Cross-member behind the front panel of a soft serve freezer. It anchors the actuator that opens the dispensing valve.

- Datum: the freezer's middle plane (x = 0) and the panel's inner face (y = 0, positive inward); heights from the actuator's pivot.
- Two frame posts, with inner faces at x = ±146 mm, carry it by welding.
- Two clevises stand on the panel's outer side. Each is 4 mm thick and held by two M6 × 16 screws, at x = ±25 and ±48, height 0. They pass through the 1.5 mm panel. The inside can't be reached once the panels are on.
- Load: the actuator pushes vertically with 300 N, 400 N at peak, on a line 101.5 mm in front of the panel's inner face, many times a day.
- Cold, damp air.
- 200 a year.

The push acts far in front of the panel, so this bar is mainly twisted. With its own middle 5 mm behind the panel, the peak moment is 400 × 106.5 = 42.6 N m, half of it to each post.

A solid flat of 25 × 10 mm in S235, 292 mm long between the posts, sees 21,300 / (0.258 × 25 × 10²) = 33 MPa in torsion. Bending adds at most 400 × 292 / 4 / (10 × 25²/6) = 28 MPa. Both are low enough for a load that repeats all day.

The screws must find a thread from outside. Tube with a 2 mm wall would offer two turns of M6; this bar offers 10 mm. The moment pulls each of the four screws with about 42.6 / 0.0125 / 4 = 850 N, which that thread holds easily.

So the bar is sawn, drilled and tapped at four places, welded in and coated.

The part in CadQuery (millimetres):

```python
"""Freezer bar. Its length runs along z, from the post face at the brief's x = -146; x points inward from the bar's middle, 5 behind the panel, and y points up from the pivot's height."""

import cadquery as cq

BOTH = (-1, 1)

FZ_TUBE = 25
FZ_HALF = 171
FZ_BAR_L = 2 * (FZ_HALF - FZ_TUBE)
FZ_BAR_T = 10
CLEVIS_BOLTS = (25, 48)

holes = (
    cq.Workplane("YZ")
    .pushPoints([(0, FZ_BAR_L / 2 + s * b) for s in BOTH for b in CLEVIS_BOLTS])
    .circle(6 / 2)
    .extrude(10, both=True)
)

result = (
    cq.Workplane("XY")
    .box(FZ_BAR_T, FZ_TUBE, FZ_BAR_L, centered=(True, True, False))
    .cut(holes)
)
```
